A control console hangs on a swinging arm. The arm must stay where the operator leaves it, yet move by hand. This part supplies the friction.

Datum: the arm's upright axis, at the level of the bearing flange that this part rests on.
- Turning tube: steel, 76.1 mm outside, passing through.
- Fixed pin: 12 mm, upright, 72 mm from the axis, standing 15 mm above the datum. It must stop this part from turning.
- A column's surface stands 140 mm from the axis, on the pin's side.
- Holding torque: at least 30 N m, adjustable with a hand tool.
- The tube turns 100° at most, a few times an hour. It must not be scored, and nobody will grease it.
- Two a year, indoors, in dust.

A slit clamp on the tube gives adjustable friction from one screw. Acetal slides dry on steel without scoring it, so the collar is milled from acetal plate, 20 mm thick.

- The ring is 100 mm outside and bored to the tube's 76.1 mm. A 3 mm slit on one side lets it close.
- Two ears beside the slit take an M6 screw 56 mm from the axis. At 1 kN it presses each half on the tube with about 2.3 kN, by leverage about the ring's far side. With a friction of 0.2, and the pressure greatest at the middle of each half (a factor of 4/π), this gives about 44 N m, so 30 N m leaves room to adjust.
- A lug at right angles to the slit has a 12 mm hole for the pin, at 72 mm. It ends 90 mm from the axis, well clear of the column.

Acetal creeps under a tight screw, so the torque will need resetting now and then.

The model, in OpenSCAD:

```openscad
// Friction collar.

$fn = 192;
eps = 0.01;

CLEARANCE = 6.6;  // M6

ARM_PIPE = 76.1;
SWING_PIN = 12;
SWING_PIN_R = 72;
FRICTION_T = 20;
FRICTION_EARS = 40;
FRICTION_SCREW = 56;

// A rectangle between limits, with its corners rounded.
module rounded_rectangle(xs, ys, radius) {
    offset(r = radius)
        offset(delta = -radius)
            translate([xs[0], ys[0]])
                square([xs[1] - xs[0], ys[1] - ys[0]]);
}

module friction_collar() {
    difference() {
        linear_extrude(FRICTION_T)
            difference() {
                union() {
                    circle(d = 100);
                    rounded_rectangle([0, SWING_PIN_R + 18], [-18, 18], 12);
                    rounded_rectangle([-FRICTION_EARS / 2, FRICTION_EARS / 2],
                                      [0, FRICTION_SCREW + 12], 3);
                }
                circle(d = ARM_PIPE);
                translate([SWING_PIN_R, 0])
                    circle(d = SWING_PIN);
                translate([-3 / 2, 0])
                    square([3, 100]);
            }

        // Clamping screw, across both ears
        translate([0, FRICTION_SCREW, FRICTION_T / 2])
            rotate([0, 90, 0])
                cylinder(d = CLEARANCE, h = FRICTION_EARS + 2 * eps, center = true);
    }
}

friction_collar();
```
